This piece stiffens a robot hull's 2 mm steel side wall where the track's idler axle passes through, and guides the axle as the track is tensioned.

From the axle at mid-travel, on the wall's inner face:
- The axle's collar is 32 mm across with flats 24 mm apart, above and below. It moves 10 mm forward and back, and must be stopped at both ends.
- Two M6 clamp screws move with it: one 26 mm ahead and 45 mm above, one 52 mm behind, level.
- The front wall is 65.5 mm ahead; the floor's bend begins 41 mm below.
- A flat slider is clamped against this piece's inner face.
- The tension bolt's bracket joins its front edge, level with the axle.

Loads: 600 N rearward from the track, and 2.7 kN upward on a kerb, about 50 mm outboard. Outdoor use, coated with the hull. Yearly need: 400.

On a kerb the wheel puts 2.7 kN × 50 mm = 135 N m into a thin wall. The plate leads this to the hull's stiff edges: it reaches the front wall 65.5 mm ahead and the floor's bend 41 mm below, and is welded along them. Behind the axle, where only one clamp screw needs support, it narrows to a 24 mm tail.

It is 4 mm S235, laser-cut, since all its features are flat openings. The collar's slot is 24.5 mm high, 0.25 mm clear of each flat, so the axle can't turn. Its length is 52 mm: the 32 mm collar then meets the ends after exactly 10 mm each way, and no separate stops are needed.

The clamp screws run in two slots, 26.6 x 6.6 mm, which give the same travel to a screw in a 6.6 mm clearance. The slot's corners have a 2 mm radius, and the collar's round ends stay clear of them.

The model, in FreeCAD:

```python
"""Idler doubler. x forward from the axle."""

import math
import FreeCAD as App
import Part
from FreeCAD import Vector

CLEAR_M6 = 6.6
HULL_L = 510
WALL, END_T, BEND_R = 2, 1.5, 2  # floor and sides, end walls
PAN_L = HULL_L - 2 * END_T
IDLER_DOUBLER_T = 4
DOUBLER_R = 5
DOUBLER_FOOT = WALL + BEND_R
IDLER_DOUBLER_TOP, IDLER_DOUBLER_WAIST, IDLER_DOUBLER_TAIL = (2, 72), (-36, 24), (-74, 12)  # corners ahead of the axle and above it
SPROCKET_R, IDLER_R = 95, 90
SPROCKET_Y, SPROCKET_Z, WHEEL_BASE = 170, 40, 358
IDLER_Y, IDLER_Z = SPROCKET_Y - WHEEL_BASE, SPROCKET_Z + SPROCKET_R - IDLER_R  # the upper run is parallel to the lid
IDLER_SLOT_R = 52
COLLAR_D = 32
COLLAR_FLATS = 24
TRAVEL, SLOT_PLAY, SLOT_CORNER_R = 10, 0.5, 2  # the travel is each way
TENSION_SLOT = (2 * TRAVEL + COLLAR_D, COLLAR_FLATS + SLOT_PLAY)
CLAMP_ANGLES = (60, 180)
CLAMP_SCREWS = [(IDLER_SLOT_R * math.cos(math.radians(a)), IDLER_SLOT_R * math.sin(math.radians(a))) for a in CLAMP_ANGLES]
CLAMP_SLOT = (2 * TRAVEL + CLEAR_M6, CLEAR_M6)


def upright_edges(shape):
    return [e for e in shape.Edges if e.BoundBox.ZLength > IDLER_DOUBLER_T / 2]


def tension_slots(play=0):
    """For the axle's collar and the two clamp screws; x forward from the axle."""
    length, width = [size + play for size in TENSION_SLOT]
    collar = Part.makeBox(length, width, IDLER_DOUBLER_T, Vector(-length / 2, -width / 2, 0))
    slots = [collar.makeFillet(SLOT_CORNER_R, upright_edges(collar))]

    length, width = [size + play for size in CLAMP_SLOT]
    r = width / 2
    s = length / 2 - r
    for x, y in CLAMP_SCREWS:
        outline = Part.Wire([
            Part.LineSegment(Vector(x - s, y - r, 0), Vector(x + s, y - r, 0)).toShape(),
            Part.Arc(Vector(x + s, y - r, 0), Vector(x + s + r, y, 0), Vector(x + s, y + r, 0)).toShape(),
            Part.LineSegment(Vector(x + s, y + r, 0), Vector(x - s, y + r, 0)).toShape(),
            Part.Arc(Vector(x - s, y + r, 0), Vector(x - s - r, y, 0), Vector(x - s, y - r, 0)).toShape(),
        ])
        slots.append(Part.Face(outline).extrude(Vector(0, 0, IDLER_DOUBLER_T)))
    return slots


front, foot, (waist, _), (tail, half) = PAN_L / 2 + IDLER_Y, DOUBLER_FOOT - IDLER_Z, IDLER_DOUBLER_WAIST, IDLER_DOUBLER_TAIL
corners = [(front, foot), (front, IDLER_DOUBLER_TOP[1]), IDLER_DOUBLER_TOP, IDLER_DOUBLER_WAIST, (tail, half), (tail, -half), (waist, foot)]
plate = Part.Face(Part.makePolygon([Vector(x, y, 0) for x, y in corners + corners[:1]]))
doubler = plate.extrude(Vector(0, 0, IDLER_DOUBLER_T))
doubler = doubler.makeFillet(DOUBLER_R, [e for e in upright_edges(doubler) if e.CenterOfMass.x < front - 1])
for slot in tension_slots():
    doubler = doubler.cut(slot)

result = doubler
Part.show(result)
```
